The rear end of a motor's turning bell is open, and its magnets need an end stop there. Design the ring that finishes this end.

Positions are from the rear end of the steel magnet ring, positive toward the magnets:

- Magnet ring: 77.5 mm bore, 81.1 mm outside, 1.8 mm wall.
- Magnets: rear ends at +2.0, between 72.9 and 77.5 mm diameter. Leave them 0.1 to 0.2 mm of end play for tolerance.
- The magnets' field must not be short-circuited at their ends.
- A fixed disc faces the bell at -3.8. Keep at least 0.5 mm from it.
- The fixed stator inside is 72 mm in diameter.
- Speed 9,400 rpm, outdoors, no load but its own.

Yearly need: 1,500.

Steel across the magnets' ends would leak their flux, so the ring is bare aluminium, 6061-T6. It is turned from tube and relieved while the tube still stiffens it, then parted off.

A spigot of 77.59 mm presses into the magnet ring's 77.5 mm bore. It reaches in 1.85 mm and so stops 0.15 mm short of the magnets. The outer part is 3 mm long and 81.1 mm across, flush with the steel. That leaves 0.8 mm to the fixed disc.

The bore is 75 mm, 1.5 mm clear of the stator all round, and still overlaps the magnets' outer half as a stop. The spigot's wall is then 1.3 mm. Its tip has a 0.3 mm chamfer to enter the bore.

The rim carries twelve lands 5 mm wide, with reliefs 0.5 mm deep between them.

CAD program (build123d, mm):

```python
"""End ring.

z = 0 is its rear face, 3 mm behind the rear end of the magnet ring, and z points toward the magnets.
A name that ends in _AT is a distance from the motor's mounting face; the magnet ring's rear end is at 14.5 there.
"""

from math import asin, degrees, sqrt
from build123d import *

BELL_D = 81.1
EDGE = 0.3  # broken edges and small lead-ins
SEAT_AT = 16.5
STATOR_D = 72
STACK_AT = SEAT_AT
AIR_GAP = 0.45
MAGNET_T = 2.3
RING_BORE = STATOR_D + 2 * (AIR_GAP + MAGNET_T)
SPIGOT_D, SPIGOT_BORE = RING_BORE + 0.09, 75  # pressed and bonded into the flux ring
MAGNET_PLAY = 0.15  # in length and width; the magnets are ground within 0.05
END_RING_AT, LANDS, LAND_W, SCALLOP_DEPTH, SCALLOP_R = 11.5, 12, 5, 0.5, 3.5
END_RING_L = 3


def half_section(*corners):
    """The section of a turned piece, from corners (diameter, z) or (diameter, z, blend radius)."""
    with BuildSketch(Plane.XZ) as section:
        with BuildLine():
            Polyline(*[(d / 2, z) for d, z, *_ in corners], close=True)
        make_face()
        for d, z, *blend in corners:
            if blend:
                fillet(section.vertices().sort_by_distance((d / 2, z))[0], *blend)
    return section.sketch


def scallop_path():
    """Radius, first and last angle of the centre line of the relief between two lands of the end ring."""
    rim, centre = BELL_D / 2, BELL_D / 2 - SCALLOP_DEPTH + SCALLOP_R
    run_out = 2 * asin(sqrt((SCALLOP_R ** 2 - (centre - rim) ** 2) / (4 * rim * centre)))
    start = degrees(asin(LAND_W / BELL_D) + run_out)
    return centre, start, 360 / LANDS - start


length = STACK_AT - MAGNET_PLAY - END_RING_AT
radius, start, end = scallop_path()
with BuildPart() as ring:
    revolve(half_section((SPIGOT_BORE, EDGE), (SPIGOT_BORE + 2 * EDGE, 0), (BELL_D, 0), (BELL_D, END_RING_L),
                         (SPIGOT_D, END_RING_L), (SPIGOT_D, length - EDGE), (SPIGOT_D - 2 * EDGE, length),
                         (SPIGOT_BORE, length)), Axis.Z)
    # reliefs between the lands
    with BuildSketch():
        with PolarLocations(0, LANDS):
            SlotArc(Edge.make_circle(radius, start_angle=start, end_angle=end), 2 * SCALLOP_R)
    extrude(amount=END_RING_L, mode=Mode.SUBTRACT)

result = ring.part
```
